- Keeps the anchor block of an air muscle centred on its cross pin, between the two side plates of a robot thigh. One goes on each side of the block.
- Datum: the thigh's middle plane. The block's flanks are at 7.8 mm, the plates' inner faces at 32 mm.
- The pin is 7.96 mm in diameter, ground.
- The muscle's 1.2 kN goes through the pin into the plates. The spacer sees only light side push, and the block rocks slightly against it.
- An air fitting passes 12 mm from the pin's axis.
- Indoors, no lubrication.
- 8 a year.

The gap between block and plate is 24.2 mm. A length of 24 mm leaves 0.2 mm on each side, so the block is held in the middle and can still turn. Since there is hardly any load, the piece can be acetal, which runs dry against the metal block and weighs little.

It is turned from rod and faced to length. The 8.2 mm bore slides over the pin without a fit to hold. An outside diameter of 15 mm gives a 3.4 mm wall and a broad end face, and stays 4.5 mm clear of the air fitting. Both outer edges have a 0.3 mm chamfer.

CAD program (build123d, mm):

```python
"""Knee anchor spacer.

z runs along the pin and z = 0 is one end face, not the thigh's middle plane: in place the piece lies from 8 to 32 mm off that plane.
"""

import math
from build123d import *

UP = (Align.CENTER, Align.CENTER, Align.MIN)
PIN_BORE = 8
PLAY = 0.2  # along a pin, each side
SPACER_D = 15
BLOCK = 16
CHAIN_P = 8
PITCH_TEETH = 26
ROLL_TEETH = 50
PITCH_R, ROLL_R = (CHAIN_P / 2 / math.sin(math.pi / n) for n in (PITCH_TEETH, ROLL_TEETH))
THIGH_Y = 32
THIGH_T = 6
REAR_PIN_EXTRA = 8
SHANK_Y, SHANK_T = 20, 8
SIDE_MUSCLE_Y = 55
ROCKER_Y, ROCKER_T = 30, 12


def ends(part):
    """The outer edges of a turned piece's two ends."""
    faces = part.faces().filter_by(Plane.XY).sort_by(Axis.Z)
    return [faces[0].outer_wire().edge(), faces[-1].outer_wire().edge()]


THIGH_OUT = THIGH_Y + THIGH_T
SHANK_OUT = SHANK_Y + SHANK_T
SPACER_LENGTHS = {
    "Roll anchor spacer": ROLL_R - BLOCK / 2 - THIGH_OUT, "Knee anchor spacer": THIGH_Y - BLOCK / 2, "Flexor pin spacer": REAR_PIN_EXTRA,
    "Side anchor spacer": SIDE_MUSCLE_Y - BLOCK / 2 - SHANK_OUT, "Inner anchor spacer": SHANK_Y - BLOCK / 2,
    "Rocker washer": ROCKER_Y - PLAY - SHANK_OUT, "Stud spacer": SIDE_MUSCLE_Y - BLOCK / 2 - ROCKER_Y - ROCKER_T}
name = "Knee anchor spacer"
length = SPACER_LENGTHS[name]
d = SPACER_D
bore = PIN_BORE + 0.2

with BuildPart() as part:
    Cylinder(d / 2, length, align=UP)
    chamfer(ends(part.part), 0.3)
    Hole(bore / 2)

result = part.part
```
